- Last stop for a swivelling robot column, if its drive fails at full speed: 400 J must be taken up without breaking the aluminium pedestal. The stop may be spoiled and renewed.
- Datum: the plate under a 22 mm bore that runs right through the fixed pedestal. The bore is round up to 38 mm; from there to 62 mm it opens into a slot, 54 mm long in the direction of swing and 23 mm wide.
- The column's foot plate turns above, with its underside at 65 mm. A groove in it, 24 mm wide and 20 mm deep, runs over the bore and ends in soft buffers.
- In normal use the stop only meets the buffers at low speed.
- 200 a year, plus spares.

A hard pin would pass the whole blow into the pedestal or snap. This one is meant to bend, so it is normalised S355 and stays soft.

At 22 mm diameter its full plastic moment is 22³ / 6 × 430 MPa = 760 N m. Taking up 400 J then needs 400 / 760 = 0.53 rad, a bend of about 30°, for which the slot has room. The force at the mouth of the groove, 27 mm above the round seat, is 760 / 0.027 = 28 kN.

The pin is 83 mm long. It stands on the plate under the bore, reaches 18 mm into the groove and clears its roof by 2 mm. It is turned and then ground to 22.04 mm, so 38 mm of it sits tight in the bore. A 1 mm chamfer at each end starts it straight and makes it reversible at assembly.

Over a plain plate, a bent pin can't be renewed without taking the pedestal off: 38 mm of it sits 0.04 mm tight, and the plate closes the bore from below. So the plate's designer is asked for an M12 thread right through the plate's 20 mm, in line with the pin. With the column lifted off, an M12 × 70 hexagon screw, threaded to its head, then bears on the pin's flat lower end and jacks it up by 70 - 20 = 50 mm, clear of its 38 mm seat. The screw comes out again before the new pin goes in.

The model, in build123d:

```python
"""Swing stop pin."""

from build123d import *

LEAD_IN = 0.5
STOP_PIN_D = 22
STOP_PIN_L = 83
STOP_PIN_GRIP = 0.04
LOW = (Align.CENTER, Align.CENTER, Align.MIN)


def barrel(d, z0, z1, places=((0, 0, 0),), mode=Mode.ADD):
    """A cylinder from z0 to z1 along the z axis of each place."""
    with Locations(*[(p if isinstance(p, Location) else Pos(*p)) * Pos(0, 0, min(z0, z1)) for p in places]):
        Cylinder(d / 2, abs(z1 - z0), align=LOW, mode=mode)


with BuildPart() as part:
    barrel(STOP_PIN_D + STOP_PIN_GRIP, 0, STOP_PIN_L)
    chamfer(part.edges().filter_by(GeomType.CIRCLE), 2 * LEAD_IN)

result = part.part
```
